Two chains move a crossbeam that pushes press dies off a cart and pulls them back. Design the beam; chain lugs, hook lugs and contact pads are welded to it.

Measured from the middle of the beam:
- Chains attach at ±450 mm, with up to 26 kN each.
- Pulling hooks attach at ±594 mm, 26 kN each; their lugs reach out to ±645 mm.
- The chains' pins lie 35.7 mm above the two tracks, and the beam should be centred on that height.
- The beam slides on bronze shoes at ±460 mm. Each has a peg 21.9 mm in diameter and 20 mm long, to be bonded in from below.
- It must stay straight enough for both hooks to pull together.
- 5 a year.

Pulling is what bends the beam, because hooks and chains are 144 mm apart: 26,000 × 144 = 3.7 kN m. Solid bar 101.6 mm deep in the push direction and 63.5 mm high has a modulus of 109,000 mm³, so the stress is 34 MPa. It stays straight, and gives plain faces all round for the lugs.

Height is limited by the tracks. Half of 63.5 mm below the pins' line leaves 3.9 mm for the shoes.

S355 bar is sawn to 1,292 mm, which just backs the outermost hook lugs. Two blind holes, 22 mm in diameter and 22 mm deep, are drilled in the underside at ±460 mm. They leave a thin gap for the bond and 2 mm past the peg's end for surplus. There is no other machining.

The model, in CadQuery:

```python
"""Pusher bar, about its middle. It is modelled on end: its length lies along Z, the push direction along X, and its underside faces -Y."""

import cadquery as cq

INNER_RAIL_Y = 460
PUSHER_W = 101.6
PUSHER_H = 63.5
PUSHER_Y = 646
SHOE_HOLE = 22
SHOE_PEG_L = 20
SIDES = (-1, 1)

hole = (
    cq.Workplane("XY")
    .polyline([
        (0, 0),
        (SHOE_HOLE / 2, 0),
        (SHOE_HOLE / 2, SHOE_PEG_L + 2),
        (0, SHOE_PEG_L + 2 + 0.3 * SHOE_HOLE),
    ])
    .close()
    .revolve(360, (0, 0, 0), (0, 1, 0))
)

p = cq.Workplane("XY").box(PUSHER_W, PUSHER_H, 2 * PUSHER_Y)
for s in SIDES:
    p = p.cut(hole.translate((0, -PUSHER_H / 2, s * INNER_RAIL_Y)))

result = p
```
